An absolute pressure cell needs its sensing disc, 2,000 a year. The disc closes a sealed vacuum and bows toward electrodes 0.044 mm behind it. It is brazed to an alumina base 32 mm across by a ring of 30 mm outside and 24 mm bore, and settles on a rim between 30.2 and 32 mm. A 26 x 2 mm O-ring presses on its other face, which meets damp air and isopropanol vapour. Full scale is 2 bar absolute and should use 30 to 50% of the gap; 3 bar must neither break the disc nor press it onto the electrodes.

Alumina matches the base's expansion through brazing, springs back without creep and is unharmed by the vapours. The outside follows the base, 32 mm, so the free radius is 12 mm and only the thickness is left to choose.

At 0.5 mm the centre moves 18 µm at 2 bar (0.2 × 12⁴ / (64 × 3,600 N mm)), which is 41% of the gap, and 27 µm at 3 bar. The edge stress is then 0.75 × 0.3 × (12/0.5)² = 130 MPa, against a strength near 300 MPa. At 0.4 mm the travel would nearly double and the disc would touch at 3 bar.

It stays a plain disc without holes or steps. It can be cast as tape, fired, ground round and lapped to thickness, and the flat inner face takes a printed electrode.

The part in OpenSCAD (millimetres):

```openscad
// Diaphragm. Bare toward the gas. Its upper face bears the moving electrode and the joint's land; a bare ring between them stops the braze.

$fn = 96;

CELL_D = 32;
DIAPHRAGM_T = 0.5;

module diaphragm() {
    cylinder(d = CELL_D, h = DIAPHRAGM_T);
}

diaphragm();
```
